A cap covers the motors in a painting robot's elbow. The joint under it must keep solvent vapour out and purge air in.

- The cap's lip is 15 mm wide. Its outline is symmetrical and 456 mm long. It is 208 mm wide at one end, about 280 at the middle and 176 at the other end, with rounded corners.
- Twelve M5 screws stand 7 mm in from the edge. Each has a steel spacer, 8 mm across and 2 mm thick, so the gap is always 2 mm.
- Both faces are machined flat.
- Pressure inside: up to 5 kPa.
- The cap comes off for service, and the spacers shouldn't fall into the housing when it does.
- 400 a year.

The spacers fix the gap at 2 mm, so the seal only has to fill it with light pressure. Closed-cell foam 3 mm thick is squeezed by a third. That takes up small unevenness and needs little screw force. Solid rubber would push hard on a thin cap between the screws.

The sheet is cut in one piece on a steel-rule die, which is cheap enough for 400 a year.

The band follows the cap's outline and is 16 mm wide, just over the lip. The twelve holes are 7.6 mm, slightly smaller than the 8 mm spacers, so the foam grips them when the cap comes off. With the holes 7 mm from the edge, an unbroken strip of 5.2 mm runs inside them. The air therefore meets foam before it reaches any screw.

The model, in CadQuery:

```python
"""Cap gasket."""

import math
import cadquery as cq

GASKET = 3
SPACER_D = 8
GASKET_HOLE = SPACER_D - 0.4
LIP_W = 15
CAP_RIM = [(0, -104), (250, -143, 130), (458, -88, 52)]


def both(points):
    """The points and, backward, their mirror images across x."""
    return list(points) + [(p[0], -p[1], *p[2:]) for p in points[::-1] if p[1]]


def outline(corners):
    """A polygon of corners (x, y) or (x, y, radius)."""
    face = cq.Face.makeFromWires(cq.Wire.makePolygon([cq.Vector(*c[:2]) for c in corners], close=True))
    for c in corners:
        if len(c) > 2:
            corner = min(face.Vertices(), key=lambda v: (v.Center() - cq.Vector(*c[:2])).Length)
            face = face.fillet2D(c[2], [corner])
    return face.outerWire()


def inset(corners, by):
    """The corners of an anticlockwise polygon, moved inward."""
    moved = []
    for a, b, c in zip(corners[-1:] + corners[:-1], corners, corners[1:] + corners[:1]):
        a, b, c, radius = cq.Vector(*a[:2]), cq.Vector(*b[:2]), cq.Vector(*c[:2]), b[2:]
        u, v = (b - a).normalized(), (c - b).normalized()
        p = b + cq.Vector(0, 0, 1).cross(u + v) * (by / (1 + u.dot(v)))
        moved.append((p.x, p.y, *[max(r - math.copysign(1, u.cross(v).z) * by, 4) for r in radius]))
    return moved


def closest(wire, x, y):
    """The point of a smooth wire of lines and arcs that is closest to (x, y)."""
    p = cq.Vector(x, y)
    feet = []
    for edge in wire.Edges():
        if edge.geomType() == "CIRCLE":
            center = edge.arcCenter()
            foot = center + (p - center).normalized() * edge.radius()
        else:
            start = edge.startPoint()
            along = (edge.endPoint() - start).normalized()
            foot = start + along * (p - start).dot(along)
        if edge.distance(cq.Vertex.makeVertex(*foot.toTuple())) < 1e-5:
            feet.append(foot)
    foot = min(feet, key=lambda f: (f - p).Length)
    return foot.x, foot.y


CAP_OUTLINE = both([(2, CAP_RIM[0][1], 10), *CAP_RIM[1:]])
screw_line = outline(inset(CAP_OUTLINE, 7))
CAP_SCREWS = [closest(screw_line, x, y) for x, y in both([(5, -70), (70, -115), (170, -130), (270, -135), (370, -115), (447, -62)])]
rim = outline(CAP_OUTLINE)
inner = outline(inset(CAP_OUTLINE, LIP_W + 1))

result = (
    cq.Workplane("XY")
    .add(rim)
    .add(inner)
    .toPending()
    .pushPoints(CAP_SCREWS)
    .circle(GASKET_HOLE / 2)
    .extrude(GASKET)
)
```
